This part joins the motor, angle sensor and gears of a micro servo. Datum: middle of the servo's base, z up, y lengthwise; mm.

- Motor: 10 diameter, flats 8 apart, 11.5 long, boss 4 × 0.6; axis y −5.5, front face z 13.3.
- Gear pin: 1 m6 × 10, y 0, foot at z 13.3; the upper cover holds its top.
- Sensor: 8.6 diameter, flats 8 apart, bush 2.6 × 0.6, turning shaft 1.2; y 5.8, front face z 12.7.
- Gears rest at z 14.1 (y 0, radius 4.68) and z 15.05 (y 5.8).
- Covers meet it at z 14 (walls 0.75 thick) and z 4. The lower cover's lips, x ±4.3 to ±4.9 and y −8.85 to 8.85, reach up inside the side walls to z 4.7 and carry the circuit board. Four 1 mm screws pass at x ±4.15, y ±10.15, where the upper cover has bosses of radius 1.15 with spigots 1.7 × 0.7.
- Circuit board: top at z 5.5, held down.
- Lead seal: notch 4.3 wide, up to z 4.6, at the +y end.
- Axis positions within a 0.04 band; up to about 25 N sideways on a gear axis.
- Passes a 23.5 × 12 cut-out.
- Grease, splashes; 100,000 a year.

The gear centres matter most, so one deck carries all three axis seats, and one mould half forms them. At 100,000 a year the part is injection moulded in PA6, which also serves as a greased bushing for the 1.2 mm shaft. PA6 swells with moisture: the sizes here are for its usual moisture, and in dry or damp air the gear centres move about 0.02 mm either way, which the teeth must allow on top of the 0.04 band.

The deck is 0.7 mm thick, and 1.3 mm under the output. A 3 mm boss there rises to z 15.05 and lengthens the bushing; one side is cut away for the gear on the pin. The pin's seat is 0.98 mm, for a press fit. A divider between motor and sensor stands under the pin, so that it cannot be pushed through.

The outside is 23 × 11.5 mm, with 0.6° of draft and side walls of about 0.7 to 0.9 mm. Ribs beside the flats of motor and sensor stop them turning. The sensor's ribs and the divider end 0.15 mm above the board and keep it down. Corner posts guide the screws, and their counterbores take the spigots. A 0.7 mm lip locates the upper cover.

The part in FreeCAD (millimetres):

```python
"""Middle case."""

import FreeCAD as App
import Part
from FreeCAD import Vector
from math import radians, tan

LENGTH, WIDTH, CORNER_R = 23, 11.5, 1
LOW_SEAM, TOP_SEAM = 4, 14
DRAFT = 0.6
WALL = 0.7
PLAY = 0.05  # between moulded parts that locate each other
SEAT_PLAY = 0.15  # wherever a part could rub, or keep the case from closing
SLIP = 0.01  # a seat formed on a ground core pin is this much over its part, or twice this under it where it grips
OUTPUT_Y = 5.8
PIN_Y, MOTOR_Y = 0, -5.5
SCREW_X, SCREW_Y = 4.15, 10.15
SCREW_CLEAR = 1.1
SCREWS = [(x, y) for y in (-SCREW_Y, SCREW_Y) for x in (-SCREW_X, SCREW_X)]
SPIGOT_D, SPIGOT_L = 1.7, 0.7  # the top cover's screw bosses reach into the middle case, for 2 d of full thread at least
LIP_H, LIP_T = 0.7, 0.6  # locating lips
SEAM_CHAMFER = 0.1
COVER_WALL = 0.75
BOSS_R = 1.15
DECK_UNDER = TOP_SEAM - WALL
POT_Z = DECK_UNDER - 0.6  # the deck is thicker under the output
SIDE_WALL = 0.8  # at the lower seam less its draft
POST_R, RIB_T = 1.3, 0.6
MOTOR_RIB_PITCH, POT_RIB_PITCH = 2.8, 2.4  # the potentiometer's ribs end over the board, clear of the transistors on it
DIVIDER_Y, INSIDE_R = 0.1, 0.25
BUSHING_D = 3  # the output's lower bearing, and the seat for its inward thrust
NOTCH_W, NOTCH_TOP = 4.3, 4.6  # for the lead seal, across the lower seam
REAR_FLOOR_Z = 2.3
WHEEL_1 = (0.3, 31, -1.1, 4.68, 4.02)
FACE_1 = 0.75
WHEEL_GAP = 0.2
GEAR_1_Z = 14.1
GEAR_2_Z = GEAR_1_Z + FACE_1 + WHEEL_GAP
PIN_D = 1
PIN_Z = DECK_UNDER
POT_SHAFT_D = 1.2  # hardened: 520 MPa of bending at stall, with the servo's arm pulled the worst way and the ball bearing in the upper cover free to tilt
RUNNING_PLAY = 0.02
SHAFT_BORE = POT_SHAFT_D + RUNNING_PLAY
BORE_CHAMFER = 0.12
MOTOR_D = 10
MOTOR_FLATS = 8
MOTOR_BOSS_D = 4
POT_FLATS = 8
POT_BUSH_D = 2.6
POT_BUSH_H = 0.6
BOARD_T = 0.8
BOARD_Z = LOW_SEAM + LIP_H
SLOPE = tan(radians(DRAFT))


def rectangle(x, y, z, width, length, radius=0):
    """A level rectangle centred on x, y, with rounded corners if radius is given."""
    a, b = width / 2 - radius, length / 2 - radius
    centres = [Vector(x + a, y + b, z), Vector(x - a, y + b, z), Vector(x - a, y - b, z), Vector(x + a, y - b, z)]
    if not radius:
        return Part.makePolygon(centres + centres[:1])
    starts = [Vector(radius, 0, 0), Vector(0, radius, 0), Vector(-radius, 0, 0), Vector(0, -radius, 0)]
    edges = []
    for i in range(4):
        j = (i + 1) % 4
        edges.append(Part.makeCircle(radius, centres[i], Vector(0, 0, 1), 90 * i, 90 * i + 90))
        edges.append(Part.makeLine(centres[i] + starts[j], centres[j] + starts[j]))
    return Part.Wire(edges)


def drafted(x, y, z, width, length, height, radius=0):
    """A block that starts at z and narrows by the draft over height, which is negative downward."""
    inset = abs(height) * SLOPE
    start = rectangle(x, y, z, width, length, radius)
    end = rectangle(x, y, z + height, width - 2 * inset, length - 2 * inset, radius - inset if radius else 0)
    return Part.makeLoft([start, end] if height > 0 else [end, start], True, True)


def outline(inset, z):
    """The case in plan, drawn in by inset."""
    return rectangle(0, 0, z, WIDTH - 2 * inset, LENGTH - 2 * inset, CORNER_R - inset)


def corner(radius, x, y, z, height):
    """A corner filling that reaches radius inward from the case screw at x, y."""
    size = 5
    return drafted(x + (size / 2 - radius) * x / abs(x), y + (size / 2 - radius) * y / abs(y), z, size, size, height, radius)


def tip_radius(toothing):
    return toothing[3]


def lip(reach, start, end):
    """A lip along y from start to end, its outer side at x = reach, with a lead-in chamfer."""
    top = TOP_SEAM + LIP_H
    points = [(reach - LIP_T, TOP_SEAM), (reach, TOP_SEAM), (reach, top - 0.2), (reach - 0.2, top), (reach - LIP_T, top)]
    points = [Vector(x, start, z) for x, z in points]
    return Part.Face(Part.makePolygon(points + points[:1])).extrude(Vector(0, end - start, 0))


def lead_notch():  # for the lead seal: most of it lies in the bottom cover, its top in the middle case
    deep = SIDE_WALL + 0.3
    notch = Part.makeBox(NOTCH_W, deep, NOTCH_TOP - REAR_FLOOR_Z, Vector(-NOTCH_W / 2, LENGTH / 2 - deep, REAR_FLOOR_Z))
    return notch.makeFillet(0.3, [e for e in notch.Edges if e.BoundBox.YLength > deep / 2])


inner_w, board_top = WIDTH - 2 * SIDE_WALL, BOARD_Z + BOARD_T
height = TOP_SEAM - LOW_SEAM
case = Part.makeLoft([
    outline(height * SLOPE + SEAM_CHAMFER, LOW_SEAM),
    outline((height - SEAM_CHAMFER) * SLOPE, LOW_SEAM + SEAM_CHAMFER),
    outline(SEAM_CHAMFER * SLOPE, TOP_SEAM - SEAM_CHAMFER),
    outline(SEAM_CHAMFER, TOP_SEAM),
], True, True)

# Room for motor, potentiometer and board, between four screw posts
depth = DECK_UNDER - LOW_SEAM
room = drafted(0, 0, LOW_SEAM, inner_w, LENGTH - 2 * SIDE_WALL, depth, 2 * INSIDE_R)
room = room.makeFillet(INSIDE_R, [e for e in room.Edges if abs(e.CenterOfMass.z - DECK_UNDER) < 0.001])
room = room.cut([corner(POST_R, x, y, DECK_UNDER, -depth) for x, y in SCREWS])
motor = Part.makeCone(MOTOR_D / 2 + PLAY + depth * SLOPE, MOTOR_D / 2 + PLAY, depth, Vector(0, MOTOR_Y, LOW_SEAM))
motor_w = MOTOR_FLATS + 0.5
motor = motor.common(Part.makeBox(motor_w, LENGTH, 2 * TOP_SEAM, Vector(-motor_w / 2, -LENGTH / 2, -TOP_SEAM)))
room = room.fuse(motor).removeSplitter()
room = room.cut(Part.makeBox(WIDTH, LENGTH / 2, WALL, Vector(-WIDTH / 2, DIVIDER_Y, POT_Z)))
case = case.cut(room)

# Ribs that key the flats of motor and potentiometer; the rear ones and the divider also hold the board down
ribs = []
for centre_y, flats, pitch, foot_z in ((MOTOR_Y, MOTOR_FLATS, MOTOR_RIB_PITCH, board_top + 1), (OUTPUT_Y, POT_FLATS, POT_RIB_PITCH, board_top + SEAT_PLAY)):
    for side in (-1, 1):
        for end in (-1, 1):
            x, y = side * (flats + 2 * PLAY + 1.2) / 2, centre_y + end * pitch / 2
            ribs.append(drafted(x, y, DECK_UNDER, 1.2, RIB_T + 0.15, foot_z - DECK_UNDER))
ribs.append(drafted(0, DIVIDER_Y, DECK_UNDER, inner_w + 0.4, WALL + 0.1, board_top + SEAT_PLAY - DECK_UNDER))
case = case.multiFuse(ribs).removeSplitter()

# Lip that locates the top cover
lip_x, lip_y = WIDTH / 2 - COVER_WALL - PLAY, LENGTH / 2 - COVER_WALL - PLAY
end_x, end_y = SCREW_X - BOSS_R - 0.15, SCREW_Y - BOSS_R - 0.15
wheel_y = tip_radius(WHEEL_1) / 2
lips = []
for angle in (0, 180):
    for part, turn in (
        (lip(lip_x, PIN_Y + wheel_y, end_y), angle),
        (lip(lip_x, -end_y, PIN_Y - wheel_y), angle),
        (lip(lip_y, -end_x, end_x), angle + 90),
    ):
        lips.append(part.rotated(Vector(0, 0, 0), Vector(0, 0, 1), turn))
case = case.multiFuse(lips).removeSplitter()

# Gear deck: seats for the gear pin, the potentiometer's bush and the motor's boss
pin_seat = Part.makeCylinder(PIN_D / 2 + WALL, GEAR_1_Z - TOP_SEAM, Vector(0, PIN_Y, TOP_SEAM))
bushing = Part.makeCylinder(BUSHING_D / 2, GEAR_2_Z - TOP_SEAM, Vector(0, OUTPUT_Y, TOP_SEAM))
bushing = bushing.cut(Part.makeCylinder(tip_radius(WHEEL_1) + 0.1, GEAR_2_Z - TOP_SEAM, Vector(0, PIN_Y, TOP_SEAM)))
case = case.multiFuse([pin_seat, bushing]).removeSplitter()

bore_base = Vector(0, OUTPUT_Y, POT_Z + POT_BUSH_H + SEAT_PLAY)
case = case.cut(Part.makeCylinder(SHAFT_BORE / 2, GEAR_2_Z - POT_Z, bore_base))
case = case.cut(Part.makeCone(SHAFT_BORE / 2 + BORE_CHAMFER, SHAFT_BORE / 2, BORE_CHAMFER, bore_base))

sink_r = PIN_D / 2 + 0.07
sink_h = sink_r / tan(radians(60 / 2))
case = case.cut(Part.makeCylinder((PIN_D - 2 * SLIP) / 2, GEAR_1_Z - PIN_Z, Vector(0, PIN_Y, PIN_Z)))
case = case.cut(Part.makeCone(0, sink_r, sink_h, Vector(0, PIN_Y, GEAR_1_Z - sink_h)))

for y, z, d, deep in ((OUTPUT_Y, POT_Z, POT_BUSH_D + PLAY, POT_BUSH_H + SEAT_PLAY), (MOTOR_Y, DECK_UNDER, MOTOR_BOSS_D + SLIP, WALL)):
    case = case.cut(Part.makeCylinder(d / 2, deep, Vector(0, y, z)))
    case = case.cut(Part.makeCone(d / 2 + 0.15, d / 2, 0.2, Vector(0, y, z)))

# Screw holes, counterbored for the top cover's spigots
for x, y in SCREWS:
    case = case.cut(Part.makeCone(SCREW_CLEAR / 2, SCREW_CLEAR / 2 + 0.09, TOP_SEAM - LOW_SEAM, Vector(x, y, LOW_SEAM)))
    spigot_h = SPIGOT_L + 0.1
    case = case.cut(Part.makeCylinder(SPIGOT_D / 2 + PLAY, spigot_h, Vector(x, y, TOP_SEAM - spigot_h)))
case = case.cut(lead_notch())

result = case.removeSplitter()
Part.show(result)
```
